At the tail of a small tracked robot, the track tension pulls on a wheel outside each side plate and tries to swing the two plates' ends. This member ties them together.

- It fits up against two level flanges, one on each side plate. Each is flat from 46 to 57 mm off the robot's centre line and 46 mm long.
- Four M3 screws come down through the flanges, 51 mm either side of the centre line and 11 mm ahead of and behind the member's centre.
- The flanges reach 18 mm forward and 28 mm rearward of that centre.
- Pull on each wheel: up to 36 N forward, 90 mm from the centre line.
- Below, the floor must stay 15 mm clear; the flanges' undersides are 37.5 mm up.
- Dry indoor use. 1,000 a year.

The pull acts 39 mm outside the screws: 36 × 39 = 1,400 N mm, bending the member in its own plane. A flat strip is at its stiffest that way, so it needs no fold. At 34 mm wide and 2 mm thick it sees about 5 MPa across its screw holes. The screw pair, 22 mm apart, takes the same moment as 64 N on each screw.

I laser cut it from 5052 aluminium and deburr it. It is 112 mm long, so each end stops 1 mm short of where the flange starts to bend and the joint lies flat.

The screws come from above, where a key can reach. Their threads are therefore in this part, as pressed-in nuts in 4.2 mm holes, and nobody has to hold a nut under the robot. Three 8 mm holes, 30 mm apart, lie across the middle.

The part in OpenSCAD (millimetres):

```openscad
// Rear cross member.

$fn = 96;

SHEET = 2;
CLINCH_HOLE = 4.2;  // for an M3 clinch nut
DECK_SCREW_Y = 51;
REAR_L = 34;
REAR_HALF = 56;
REAR_CORNER_R = 2;
REAR_SCREW_X = 11;
REAR_HOLES = [30, 3, 8];  // spacing, count, diameter

module rear_plate() {
    difference() {
        offset(r = REAR_CORNER_R)
            square([REAR_L - 2 * REAR_CORNER_R, 2 * (REAR_HALF - REAR_CORNER_R)], center = true);

        for (i = [0 : REAR_HOLES[1] - 1])
            translate([0, (i - (REAR_HOLES[1] - 1) / 2) * REAR_HOLES[0]])
                circle(d = REAR_HOLES[2]);

        for (x = [-REAR_SCREW_X, REAR_SCREW_X], y = [-DECK_SCREW_Y, DECK_SCREW_Y])
            translate([x, y])
                circle(d = CLINCH_HOLE);
    }
}

linear_extrude(height = SHEET)
    rear_plate();
```
